We brake a film roller at its upper end, and this part is the rotating half of that brake as well as the roller's end plug. The roller's end face is z = 0.

The roller is an aluminium tube, 70 mm outside, bored to 65 mm for 22 mm of depth. A fixed axle runs through: 18 mm thick up to z = 33, then 15 mm. A 15 x 32 x 9 bearing sits on it from z = 33 to 42, with a circlip above. A fixed plate lies at z = 47.

The brake shoe is phenolic laminate, 17.7 mm square, hollowed to a radius of 30 mm and centred at z = 38. Its housing reaches down to z = 22 and comes to 34 mm from the axis. The shoe presses with up to 314 N and gives 4.2 N m at up to 240 rpm, for a minute or two per pallet. 150 a year.

One turned piece can be plug, bearing seat and drum, which keeps the braked face true to the bearing. I make it from C45 steel in two set-ups.

The drum is 60 mm across and ends at z = 45.5, which leaves 1.5 mm under the plate. A 70 mm flange, 5 mm thick, stops against the tube and stays well below the brake's housing. The spigot is 20 mm long and 0.09 mm larger than the tube's bore, so it is pressed in.

Braking turns up to about 100 W into heat. The drum weighs 1.3 kg, so it warms by roughly 10 K a minute. A thin drum would heat faster.

The bearing's seat is 12.5 mm deep, which sinks the circlip inside. Below it a 25 mm bore clears the axle by 3.5 mm. The steel stays bare, because the shoe would rub any coating off.

The part in CadQuery (millimetres):

```python
"""Brake drum, drawn upside down: z = 0 is its free end, the brief's z = 45.5, and z grows towards the tube."""

import cadquery as cq

FRAME_TOP = 1072
LARGE_BEARING = (15, 32, 9)
SEAT_GRIP = 0.012
ROLLER_Z = 495
ROLLER_L = 530
ROLLER_D = 70
ROLLER_BORE = 65
HUB_FLANGE, HUB_SPIGOT, HUB_GRIP, HUB_BORE = 5, 20, 0.09, 25
DRUM_D, DRUM_TOP, DRUM_SEAT = 60, FRAME_TOP - 1.5, 12.5  # film brake
DRUM_L = DRUM_TOP - ROLLER_Z - ROLLER_L


def roller_end(outside, shoulder, depth):
    """A plug for the roller's tube: z = 0 is its outer face, with the bearing's seat."""
    spigot, seat, end = (ROLLER_BORE + HUB_GRIP) / 2, (LARGE_BEARING[1] - SEAT_GRIP) / 2, shoulder + HUB_SPIGOT
    profile = [
        (seat + 0.5, 0),
        *outside,
        (ROLLER_D / 2, shoulder),
        (spigot, shoulder),
        (spigot, end - 1.5),
        (spigot - 0.6, end),
        (HUB_BORE / 2, end),
        (HUB_BORE / 2, depth),
        (seat, depth),
        (seat, 0.5),
    ]
    return cq.Workplane("XZ").polyline(profile).close().revolve(360, (0, 0, 0), (0, 1, 0))


r, flange = DRUM_D / 2, DRUM_L - HUB_FLANGE
drum = roller_end([(r - 0.5, 0), (r, 0.5), (r, flange), (ROLLER_D / 2, flange)], DRUM_L, DRUM_SEAT)

result = drum
```
